- Right-hand finger of a gripper that lifts microplates out of a centrifuge's bucket.
- Origin, with the finger open: the gripper's middle plane, on the grip screw's axis; x right, y toward the plate, z up, in mm.
- Slide block: top z 0, centre (47.8, -20), M2 threads at ±4 in x and ±6 in y.
- Grip screw: 4 mm, along x, ending at x 33. Its nut, M8 x 1 and 6 long, enters the finger at x 27. The finger closes by up to 6.
- Two rubber pads: 6 mm bases at x 68, y 55 and 95, z -8.5, on 3 mm studs 4 long. Each presses with up to 12.5 N.
- The bucket's hanger is at x 74. A tab on its floor ends 4.4 below the pads' centres.
- The gripper's frame lies below z -8, its stops below z -3, out to x 66; forward of y 2 only to x 61. Only its front wall, from y 12 on and out to x 39, and the cover's two 7 mm screw posts at x ±12, y -20 rise higher, to z 12.5 and 10.5.
- The gripper's cover has its inside at x 74 and z 10.5, and reaches forward to y 18.
- Staff teach positions by hand and may knock the finger.
- Wiped with 70% ethanol; 200 a year.

Room in the bucket decides the blade. Between the pads' bases and the hanger there are 6 mm, so the blade is 5 mm thick and passes with 1 mm to spare. It is 7 mm high: enough for the 6 mm pads, while its lower edge stays 0.9 mm above the bucket's tab.

Its slender part is 72 mm long. With both pads at 12.5 N it bears 12.5 x (61 + 21) / (7 x 5² / 6) = 35 MPa beside the root fillet. Gripping alone would not need a strong alloy. 7075-T6 is chosen because its high yield makes a knocked finger less likely to stay bent.

A 4 mm plate lies on the slide block and runs out past the frame, where an upright drops to the blade. A 14 mm square block holds the nut. Its hole is 12.5 mm deep, because the grip screw reaches 12 mm in when the finger is fully closed.

It is milled in one piece, so no joint can shift the pads against the slide.

The model, in OpenSCAD:

```openscad
// Right finger, open. The brief's origin is at [0, -175, 99] here.

$fn = 96;
eps = 0.01;

STAGE_Y = -100;
STUD = 3;
MINI_7_BLOCK_L = 22.5;
MINI_7_ALONG = 8;
MINI_7_ACROSS = 12;
GRIP = 6;
GRIP_Y = -175;
GRIP_Z = 99;
GRIP_RAIL_X = 40;
GRIP_RAIL_Y = -195;
GRIP_RAIL_L = 38;
MOUNT_X = [14, 19];
GRIP_BLOCK = GRIP_RAIL_X + (GRIP_RAIL_L - MINI_7_BLOCK_L) / 2;
GRIP_NUT = MOUNT_X[1] + GRIP + 2;
HEAD_TOP = 112;
WING_Z = 87;
BLADE_X = [68, 73];
BLADE_TOP = 94;
BLADE_TIP = -74;
PADS = [for (s = [1, -1]) [BLADE_X[0], STAGE_Y + s * 20, (WING_Z + BLADE_TOP) / 2]];
CLEARANCE = 2.4;  // for M2
PLATE_T = 4;

nut = [GRIP_NUT, GRIP_NUT + 17];
rear = GRIP_Y + 7;

function unit(v) = v / norm(v);

// The arc that rounds corner p, between its neighbours before and after.
function corner(before, p, after, r) =
    let (
        a = unit(before - p),
        b = unit(after - p),
        angle = acos(a * b),
        centre = p + unit(a + b) * r / sin(angle / 2),
        start = p + a * r / tan(angle / 2) - centre,
        from = atan2(start[1], start[0]),
        sweep = sign(cross(b, a)) * (180 - angle),
        steps = ceil($fn * abs(sweep) / 360)
    )
    [for (i = [0 : steps]) centre + r * [cos(from + sweep * i / steps), sin(from + sweep * i / steps)]];

// A face through [u, v] or [u, v, corner radius].
module outline(points) {
    n = len(points);
    xy = [for (p = points) [p[0], p[1]]];
    polygon([
        for (i = [0 : n - 1])
            each len(points[i]) > 2
                ? corner(xy[(i + n - 1) % n], xy[i], xy[(i + 1) % n], points[i][2])
                : [xy[i]]
    ]);
}

module plate() {
    translate([0, 0, GRIP_Z])
        linear_extrude(PLATE_T)
            outline([
                [nut[0], rear],
                [nut[0], GRIP_Y - 7],
                [38, GRIP_Y - 7, 4],
                [38, -204, 2],
                [58, -204, 3],
                [BLADE_X[1], -180, 3],
                [BLADE_X[1], -160],
                [BLADE_X[0], -160],
                [BLADE_X[0], rear, 4]
            ]);
}

module nut_block() {
    translate([nut[0], GRIP_Y - 7, GRIP_Z - 7])
        cube([nut[1] - nut[0], 14, 14]);
}

module blade() {
    translate([BLADE_X[0], 0, 0])
        rotate([90, 0, 90])
            linear_extrude(BLADE_X[1] - BLADE_X[0])
                outline([
                    [-172, WING_Z],
                    [BLADE_TIP, WING_Z, 1.5],
                    [BLADE_TIP, BLADE_TOP, 1.5],
                    [-146, BLADE_TOP, 5],
                    [-146, HEAD_TOP - 4],
                    [-172, HEAD_TOP - 4]
                ]);
}

difference() {
    union() {
        plate();
        nut_block();
        blade();
    }

    // M8 x 1 for the nut
    translate([nut[0] - eps, GRIP_Y, GRIP_Z])
        rotate([0, 90, 0])
            cylinder(d = 8, h = 12.5 + eps);

    for (p = PADS)
        translate(p - [eps, 0, 0])
            rotate([0, 90, 0])
                cylinder(d = STUD, h = BLADE_X[1] - BLADE_X[0] + 2 * eps);

    // Clearance holes for the rail block's screws
    for (a = [1, -1], b = [1, -1])
        translate([GRIP_BLOCK + a * MINI_7_ALONG / 2, GRIP_RAIL_Y + b * MINI_7_ACROSS / 2, GRIP_Z - eps])
            cylinder(d = CLEARANCE, h = PLATE_T + 2 * eps);
}
```
